Fine rotation of a wafer chuck: a screw shifts a nut, whose pin swings an arm on the chuck's hub by ±5.7°. Design the arm; 150 a year. Heights are from the hub's underside.

- Hub: plain cylinder, 72.96 mm in diameter. It is hollow, and its lower bearing sits from 1 to 14 mm up in a 55 mm bore. The arm's angle on it is set at assembly, then must hold.
- Pin: bronze, 5.96 mm thick, from 6.5 to 15.5 mm up. It moves on a straight line that passes 62.5 mm from the axis, 6.24 mm to either side of the middle.
- Spring anchor: an M4 stud, 44 mm from the axis, a quarter turn clockwise from the pin as seen from above.
- Room: the nut's guide ends 6.5 mm up, and the spring passes 17.5 mm up. On the pin's side a drive block stands higher, beyond 56 mm radius and more than 24 mm in front of the axis.
- Worst load: 100 N sideways on the pulled-out chuck carriage, 325 mm from the axis.

The worst push puts 100 N x 325 / 62.5 = 520 N on the pin. The pin's distance from the axis changes by 0.3 mm over the swing, so it works in an open fork and not in a hole. The slot is 6 mm wide, with tines 6 mm wide and 9 mm thick. At their root, 6 mm from the pin, they see 520 x 6 / 54 = 58 MPa, which 6061-T6 bears easily.

The 9 mm thickness fits the 11 mm between nut guide and spring, with 1 mm free on either side.

The hub is plain, so the arm is a ring with a 73 mm bore, a 2 mm slit and an M4 clamp screw. It can be turned to the right angle and then tightened. The slit lies opposite the fork and leaves the loaded side whole. The clamp's grip under 32.5 N m is to be tested. It squeezes the hub round its lower bearing, so the same test must show that the hub still turns freely.

Bore and fork are milled in one set-up, which keeps the fork on the axis. The arm is hard anodised, because the bronze pin slides in it. Slot and bore are drawn at their finished sizes and are milled wider by what the coat grows: 0.05 mm of coat adds some 0.025 mm to each face, and would close a slot milled to 6 mm to 5.95 mm, too tight for the pin.

CAD program (build123d, mm):

```python
"""Theta arm. z = 0 is its underside, 7.5 mm above the hub's; the pin lies toward +X."""

from build123d import *

HUB_D = 73
ARM_R, ARM_RING_D, ARM_T, ARM_W, ARM_CLAMP_X, ARM_SLIT, PIN_D = 62.5, 100, 9, 18, -56, 2, 6
ARM_ENDS, FORK_ROOT = (-63, 72), 56.5
SPRING_R = 44
PITCH = {2: 0.4, 2.5: 0.45, 3: 0.5, 4: 0.7, 5: 0.8, 6: 1, 8: 1.25}
CLEARANCE = {2: 2.2, 2.5: 2.9, 3: 3.4, 4: 4.5, 5: 5.5}
COUNTERBORE = {3: 6, 4: 8, 5: 9.5}
Y = Vector(0, 1, 0)
Z = Vector(0, 0, 1)
CUT, ORIGIN = Mode.SUBTRACT, [(0, 0, 0)]


def oblong(u0, u1, v0, v1, r=0):
    return [(u0, v0, r), (u1, v0, r), (u1, v1, r), (u0, v1, r)]


def outline(corners):
    """A sketch through corners (u, v) or (u, v, radius)."""
    face = Face(Wire.make_polygon([c[:2] for c in corners]))
    for u, v, *r in corners:
        if r and r[0]:
            face = face.fillet_2d(r[0], [min(face.vertices(), key=lambda p: abs(p.X - u) + abs(p.Y - v))])
    return face


def prism(corners, start, end, way=Z, mode=Mode.ADD):
    """Extrudes a sketch of (x, y) along Z, of (x, z) along Y or of (y, z) along X."""
    plane = Plane.XY if way == Z else Plane.XZ if way == Y else Plane.YZ
    extrude(Pos(way * start) * (plane * outline(corners)), end - start, dir=way, mode=mode)


def slab(x0, x1, y0, y1, z0, z1, mode=Mode.ADD):
    prism(oblong(x0, x1, y0, y1), z0, z1, mode=mode)


def rods(places, way, d, length, mode=Mode.ADD):
    with Locations(*[Plane(tuple(p), z_dir=way) for p in places]):
        Cylinder(d / 2, length, align=(Align.CENTER, Align.CENTER, Align.MIN), mode=mode)


def drill(places, way, d, depth):
    rods(places, way, d, depth, CUT)


def clear(places, way, size, depth, sink=0):
    """Clearance holes for a screw size, counterbored by sink."""
    drill(places, way, CLEARANCE[size], depth)
    if sink:
        drill(places, way, COUNTERBORE[size], sink)


def tap(places, way, size, depth, through=False):
    """Tapped holes; a blind one is drilled three pitches deeper."""
    drill(places, way, size, depth)
    if not through:
        drill(places, way, size - PITCH[size], depth + 3 * PITCH[size])


half = ARM_W / 2
with BuildPart() as arm:
    rods(ORIGIN, Z, ARM_RING_D, ARM_T)
    prism(oblong(*ARM_ENDS, -half, half, 2), 0, ARM_T)
    fillet([e for e in arm.edges().filter_by(Axis.Z)
            if abs(abs(e.center().Y) - half) < 0.01 and abs(e.center().X) < ARM_RING_D / 2], 2.5)
    drill(ORIGIN, Z, HUB_D, ARM_T)
    # Fork for the nut's pin, and the slit clamp
    prism(oblong(FORK_ROOT, 2 * ARM_R, -PIN_D / 2, PIN_D / 2, 2.5), 0, ARM_T, mode=CUT)
    slab(-ARM_RING_D, 0, -ARM_SLIT / 2, ARM_SLIT / 2, 0, ARM_T, CUT)
    clear([(ARM_CLAMP_X, 0, ARM_T / 2)], Y, 4, half)
    tap([(ARM_CLAMP_X, 0, ARM_T / 2)], -Y, 4, half, through=True)
    tap([(0, -SPRING_R, 0)], Z, 4, ARM_T, through=True)

result = arm.part
```
